Middle shaft of a winch gearbox. Lengths are measured from the inner face of the first bearing.

- Two flanged bearings, 10 mm bore and 6 mm wide, with inner faces 27 mm apart. Their inner rings are 13.8 mm across and turn with the shaft.
- It drives a gear on the drum shaft, 45 mm away: 55 teeth, module 1.25, 20 degrees, lying from 1 to 9 mm. The step-down is 55:17.
- It is driven through an identical 55-tooth gear, made separately: bore 10 mm, 17 mm long, with a 3 mm cross-pin through its hub 4 mm from the hub's end.
- A sensor magnet's holder, with a stem 6 mm across and 4 mm long, is glued into the end beyond the second bearing.
- Torque: up to 0.52 N·m from the motor, at about 1,300 rpm.
- The shaft needs a few tenths of end float.
- One a year.

A 17-tooth pinion of module 1.25 has a root of 18.1 mm, so it could be bored and pinned, but the bearings leave little length for another hub. I cut the teeth on the shaft itself, in C45: turned from both ends, then hobbed.

- **Pinion:** from 0.5 to 9.6 mm. It covers the 8 mm gear by about half a millimetre at each side, more than the 0.4 mm float.
- **Collar:** 13.5 mm across and 0.5 mm thick. It meets only the first bearing's inner ring and keeps the teeth off the outer one.
- **Gear seat:** the pinion's end is the shoulder for the large gear, which fills the length up to 26.6 mm. A 3 mm cross-hole takes its pin.
- **Journals:** 10.004 mm, the middle of k5, for a light press in the inner rings. They must be finished to k5, 10.001 to 10.007 mm: a journal of 10.01 mm is 0.003 mm too tight and can use up the bearings' running clearance.
- **End:** a 6.1 mm hole, 4.5 mm deep, for the magnet holder's stem.

At 0.52 N·m the teeth carry only 0.52 / 0.0106 = 49 N.

CAD program (build123d, mm):

```python
"""Cluster shaft."""

import math
from collections import namedtuple
from build123d import *

Z = Vector(0, 0, 1)
SIDES = (-1, 1)
UPWARD = (Align.CENTER, Align.CENTER, Align.MIN)
JOURNAL_TIGHT = 0.004  # the middle of k5, which runs from 0.001 to 0.007
G18, UNF_10 = 9.73, 4.83  # major diameters of the pipe thread G1/8 and of 10-32 UNF
PITCH = {3: 0.5, 4: 0.7, 5: 0.8, 6: 1, 8: 1.25, G18: 0.907, UNF_10: 0.794}
LEAD_IN, REAMED_LEAD_IN = 0.4, 8  # chamfer of shafts and seats; reamed holes have it from this size up
SINK = 1
MODULE = 1.25
PINION_TEETH = 17
BACKLASH = 0.1
WINCH_BEARING, BEARING_FLANGE = (10, 22, 6), (25, 1.5)  # F6900
DRUM_D = WINCH_BEARING[0]
GEAR_GAP, END_FLOAT = 30, 0.4  # what lies between each shaft's bearings is so much shorter than its room
GEAR_ROOM = GEAR_GAP - 2 * BEARING_FLANGE[1]
RING_D = 13.5
GEAR_BOSS = 1
GEAR_FACE = 8
GEAR_HUB = 8
PIN_D = 3
GEAR_STACK = GEAR_ROOM - END_FLOAT
GEAR_L = GEAR_BOSS + GEAR_FACE + GEAR_HUB
GEAR_PIN_Z = GEAR_L - GEAR_HUB / 2
CLUSTER_D = WINCH_BEARING[0] + JOURNAL_TIGHT
CLUSTER_COLLAR = 0.5
MAGNET_HOLE = 6.1
HOLDER_STEM = 4
Bore = namedtuple("Bore", "at along d depth finish drilled", defaults=[None, None])


def core_size(thread):
    return {8: 6.8, G18: 8.8}.get(thread, round(thread - PITCH[thread], 1))


CLUSTER_HOLES = [Bore((DRUM_D / 2 + 1, 0, GEAR_STACK - GEAR_PIN_Z), (-1, 0, 0), PIN_D, DRUM_D + 2)]  # it runs past the shaft on both sides
CLUSTER_END = GEAR_STACK + WINCH_BEARING[2]  # measured from the first bearing's inner face


def at(point, z=Z, x=None):
    """A place, by its origin and the directions of its z and x."""
    return Location(Plane(origin=point, x_dir=x, z_dir=z))


def drill(holes):
    for hole in holes:
        with Locations(at(hole.at, hole.along)):
            Cylinder(hole.d / 2, hole.depth, align=UPWARD, mode=Mode.SUBTRACT)
            if hole.finish == "ream" and hole.d >= REAMED_LEAD_IN:
                Cone(hole.d / 2 + LEAD_IN, hole.d / 2, LEAD_IN, align=UPWARD, mode=Mode.SUBTRACT)
            if hole.finish == "sink":
                Cone(hole.d / 2 + SINK, hole.d / 2, SINK, align=UPWARD, mode=Mode.SUBTRACT)
        if hole.drilled:
            blind_hole(core_size(hole.d), hole.drilled, hole.at, hole.along)


def blind_hole(d, depth, point, along):
    """It ends in the drill's point."""
    peg(d, depth, point, along, Mode.SUBTRACT)
    with Locations(at(Vector(point) + Vector(along) * depth, along)):
        Cone(d / 2, 0, 0.3 * d, align=UPWARD, mode=Mode.SUBTRACT)


def peg(d, length, point=(0, 0, 0), along=Z, mode=Mode.ADD):
    """A cylinder that starts at the point."""
    with Locations(at(point, along)):
        Cylinder(d / 2, length, align=UPWARD, mode=mode)


def tip_d(teeth):
    return MODULE * (teeth + 2)


def teeth_section(teeth, z):
    """Involute teeth of 20 degrees, one of them on +x."""
    pitch, pressure = MODULE * teeth / 2, math.radians(20)
    base, tip, root = pitch * math.cos(pressure), tip_d(teeth) / 2, pitch - 1.25 * MODULE

    def polar(r, turn):
        return (r * math.cos(turn), r * math.sin(turn))

    def half_tooth(r):
        a = math.acos(min(base / r, 1))
        return (math.pi * MODULE / 2 - BACKLASH) / (2 * pitch) + math.tan(pressure) - pressure - (math.tan(a) - a)

    foot, step = max(base, root), 2 * math.pi / teeth
    radii = (foot, (foot + tip) / 2, tip)
    edges = []
    for turn in (k * step for k in range(teeth)):
        rising, falling = ([polar(r, turn + side * half_tooth(r)) for r in radii] for side in SIDES)
        edges += [Edge.make_three_point_arc(*rising), Edge.make_three_point_arc(rising[2], polar(tip, turn), falling[2]), Edge.make_three_point_arc(*falling[::-1])]
        gap = [polar(root, turn + half_tooth(foot)), polar(root, turn + step / 2), polar(root, turn + step - half_tooth(foot))]
        edges.append(Edge.make_three_point_arc(*gap))
        if foot > root:
            edges += [Edge.make_line(falling[0], gap[0]), Edge.make_line(gap[2], polar(foot, turn + step - half_tooth(foot)))]
    return Pos(0, 0, z) * Face(Wire(edges))


CLUSTER_SHOULDER, HOLDER_HOLE = GEAR_STACK - GEAR_L, HOLDER_STEM + 0.5

journal = WINCH_BEARING[2]
with BuildPart() as shaft:
    peg(CLUSTER_D, CLUSTER_END + journal, (0, 0, -journal))
    chamfer(shaft.edges().filter_by(GeomType.CIRCLE), LEAD_IN)
    peg(RING_D, CLUSTER_COLLAR)
    extrude(teeth_section(PINION_TEETH, CLUSTER_COLLAR), amount=CLUSTER_SHOULDER - CLUSTER_COLLAR, dir=Z)
    blind_hole(MAGNET_HOLE, HOLDER_HOLE, (0, 0, CLUSTER_END), -Z)
    drill(CLUSTER_HOLES)

result = shaft.part
```
